This part joins a 60 mm servo motor to its machine and holds the shaft's front bearing; 50,000 are needed a year. Measured from the mounting face, the machine offers a 50 H7 bore and four M5 screws on a 70 mm circle, whose 8.5 mm heads lie on the motor's side. Behind, a frame 60 mm square with a 54.91 mm H7 bore begins at 10.5 mm and is sealed by a 53 x 1 O-ring, while four M3 tie screws at (±26.5, 16.5) and (±16.5, −26.5) pull the body together with 1.7 kN each and reach to 2.2 mm from the face. The bearing, 15 x 35 x 11, starts 2 mm behind the face and carries 370 N radially and 115 N axially at up to about 120 °C; a 15 x 23 x 3 shaft seal sits ahead of it, and coil ends begin at 16.6 mm.

The shape needs a stiff plate, a deep bearing seat and thin walls between them, so I die-cast it in A380 and turn only the fits. The plate is 6 mm thick under the M5 heads, and flutes open the 10.5 mm body for the screws and their key.

The 50 h7 pilot is 3 mm high. A 54.87 mm spigot enters the frame and carries the O-ring groove. The bearing boss stops at 16 mm, 0.6 mm short of the coil ends. Between boss and spigot the casting is cored out with 3° draft and four 3 mm ribs, leaving about 2 mm of wall at both grooves.

Warm aluminium would let a tight bearing go, so the seat is 35.02 mm for a bonded ring. A shoulder takes thrust forwards and a 37 x 1.6 mm circlip groove takes it rearwards. The tie holes are tapped right through, which gives the screws 8.3 mm of thread.

The model, in CadQuery:

```python
"""Front flange."""

import math
import cadquery as cq

SQUARE = 60
FLUTE_AT = 19.5  # from the axis to a flute's wall; clears an M5 cap screw's head
FLUTE_R = 5
EDGE_R = 0.8
DRAFT = 1
CORE_DRAFT = 3
LEAD_IN = 0.3
FLANGE_L = 10.5
M3 = 3
TIE_AT = (-26.5, 16.5)
PLATE_T = 6
PLATE_CORNERS_D = 80.5
PLATE_R = 2
PLATE_FILLET = 1
PILOT_D = 49.99
PILOT_H = 3
MOUNT_PCD = 70
MOUNT_D = 5.5
FACE_RECESS = (31, 45, 2)  # inner and outer diameter, depth
FLANGE_FLOOR = 3
FLANGE_ROOM_D = 49.6
FLANGE_RIB_T = 3
FRONT_BOSS_D = 41
FRONT_BOSS_L = 16
LOBE_CORE = (4, 7)  # diameter and depth
LOBE_CORE_AT = (-15.8, 26)
SPIGOT_D = 54.87  # f7 in the frame's H7 bore
SPIGOT_L = 4.2
SPIGOT_GROOVE = (53.4, 1.4, 1.3)  # floor diameter, width, land at the shoulder
FRONT_BEARING = (15, 35, 11, 21.4)  # 6202: bore, outside, width, over the inner ring
FRONT_BEARING_Z = -2
FRONT_SEAT_D = FRONT_BEARING[1] + 0.02  # bonded, as warm aluminium lets a tight ring go
CIRCLIP_GROOVE = (37, 1.6)  # DIN 472 for a 35 bore
SEAL_OD, SEAL_W, SEAL_Z, SEAL_STOP_D = 23, 3, 2.6, 21  # sealing ring G 15 x 23 x 3, its lip outward against oil and water
BEARING_RELIEF = (30, 0.5)  # diameter and depth: the shoulder meets the outer ring only
COLLAR_Z = FRONT_BEARING_Z - FRONT_BEARING[2]


def polar(radius, angle):
    return radius * math.cos(math.radians(angle)), radius * math.sin(math.radians(angle))


def swung(point, angle):
    return polar(math.hypot(*point), math.degrees(math.atan2(point[1], point[0])) + angle)


def four_corners(point):
    return [swung(point, 90 * k) for k in range(4)]


def both_sides(point):
    """One place beside each flute: this one, the next a quarter turn on, and their mirror images."""
    return [(side * x, y) for x, y in (point, swung(point, 90)) for side in (1, -1)]


TIE_SCREWS = both_sides(TIE_AT)
LOBE_CORES = both_sides(LOBE_CORE_AT)
MOUNT_HOLES = four_corners(polar(MOUNT_PCD / 2, 45))


def revolved(*points):
    """A half section through (diameter, z) points, revolved about z."""
    return (
        cq.Workplane("XZ")
        .polyline([(d / 2, z) for d, z in points])
        .close()
        .revolve(360, (0, 0, 0), (0, 1, 0))
    )


def open_corner(radius, size=20):
    """A rounded notch, larger than the corner it opens."""
    return cq.Sketch().rect(size, size).vertices().fillet(radius)


def flange_plate():
    return (
        cq.Sketch()
        .rect(SQUARE, SQUARE)
        .circle(PLATE_CORNERS_D / 2, mode="i")
        .vertices()
        .fillet(PLATE_R)
    )


groove_d, groove_w, land = SPIGOT_GROOVE
spigot_end = -FLANGE_L - SPIGOT_L

flute = (
    cq.Workplane("XY", origin=(FLUTE_AT + 10, FLUTE_AT + 10, -FLANGE_L))
    .placeSketch(open_corner(FLUTE_R, 20))
    .extrude(FLANGE_L - PLATE_T, taper=2 * DRAFT)
    .faces(">Z")
    .edges()
    .fillet(PLATE_FILLET)
)

lean = 2 * (FRONT_BOSS_L - FLANGE_FLOOR) * math.tan(math.radians(CORE_DRAFT))
ribs = (
    cq.Workplane("YX", origin=(0, 0, 1 - FLANGE_FLOOR))
    .polarArray(FLANGE_ROOM_D / 2, 0, 360, 4)
    .rect(14, FLANGE_RIB_T)
    .extrude(FLANGE_L - FLANGE_FLOOR, taper=CORE_DRAFT)
)
room = (
    revolved(
        (FRONT_BOSS_D, -FRONT_BOSS_L),
        (FRONT_BOSS_D + lean, -FLANGE_FLOOR),
        (FLANGE_ROOM_D - lean, -FLANGE_FLOOR),
        (FLANGE_ROOM_D, -FRONT_BOSS_L),
    )
    .faces(">Z")
    .edges()
    .fillet(1)
    .cut(ribs)
)

flange = cq.Workplane("YX").placeSketch(flange_plate()).extrude(FLANGE_L, taper=DRAFT)
for k in range(4):
    flange = flange.cut(flute.rotate((0, 0, 0), (0, 0, 1), 90 * k))


def on_flute_rim(edge):
    """Whether an edge is where a flute breaks out through the plate's sides."""
    x, y, z = edge.positionAt(0.5).toTuple()
    return 0.1 - FLANGE_L < z < 0.1 - PLATE_T and math.hypot(x, y) > 35


flange = flange.edges().filter(on_flute_rim).fillet(EDGE_R)

# pilot, with its cored face
inner, outer, deep = FACE_RECESS
pilot = revolved(
    (0, 0),
    (PILOT_D, 0),
    (PILOT_D, PILOT_H - LEAD_IN),
    (PILOT_D - 2 * LEAD_IN, PILOT_H),
    (0, PILOT_H),
)
recess = (
    revolved(
        (inner, PILOT_H),
        (inner + deep, PILOT_H - deep),
        (outer - deep, PILOT_H - deep),
        (outer, PILOT_H),
    )
    .faces("<Z")
    .edges()
    .fillet(1)
)
flange = flange.union(pilot).cut(recess)

# spigot with its O-ring groove, and the bearing boss
spigot = revolved(
    (0, -FLANGE_L),
    (SPIGOT_D, -FLANGE_L),
    (SPIGOT_D, -FLANGE_L - land),
    (groove_d, -FLANGE_L - land),
    (groove_d, -FLANGE_L - land - groove_w),
    (SPIGOT_D, -FLANGE_L - land - groove_w),
    (SPIGOT_D, spigot_end + LEAD_IN),
    (SPIGOT_D - 2 * LEAD_IN, spigot_end),
    (FRONT_BOSS_D + 2, spigot_end),
    (FRONT_BOSS_D + 2, -FRONT_BOSS_L),
    (0, -FRONT_BOSS_L),
)
flange = flange.union(spigot).cut(room)

# seal bore, bearing seat and circlip groove
(clip_d, clip_w), (relief_d, relief) = CIRCLIP_GROOVE, BEARING_RELIEF
bore = revolved(
    (0, PILOT_H),
    (SEAL_OD + 2 * LEAD_IN, PILOT_H),
    (SEAL_OD, PILOT_H - LEAD_IN),
    (SEAL_OD, SEAL_Z - SEAL_W),
    (SEAL_STOP_D, SEAL_Z - SEAL_W),
    (SEAL_STOP_D, FRONT_BEARING_Z + relief),
    (relief_d, FRONT_BEARING_Z + relief),
    (relief_d, FRONT_BEARING_Z),
    (FRONT_SEAT_D, FRONT_BEARING_Z),
    (FRONT_SEAT_D, COLLAR_Z),
    (clip_d, COLLAR_Z),
    (clip_d, COLLAR_Z - clip_w),
    (FRONT_SEAT_D, COLLAR_Z - clip_w),
    (FRONT_SEAT_D, LEAD_IN - FRONT_BOSS_L),
    (FRONT_SEAT_D + 2 * LEAD_IN, -FRONT_BOSS_L),
    (0, -FRONT_BOSS_L),
)
lobe_cores = (
    cq.Workplane("XY", origin=(0, 0, -FLANGE_L))
    .pushPoints(LOBE_CORES)
    .circle(LOBE_CORE[0] / 2)
    .extrude(LOBE_CORE[1], taper=CORE_DRAFT + 1)
)
flange = flange.cut(bore).cut(lobe_cores)

flange = (
    flange.copyWorkplane(cq.Workplane("XY", origin=(0, 0, PILOT_H)))
    .pushPoints(MOUNT_HOLES)
    .hole(MOUNT_D)
    .pushPoints(TIE_SCREWS)
    .hole(M3)
)

result = flange
```
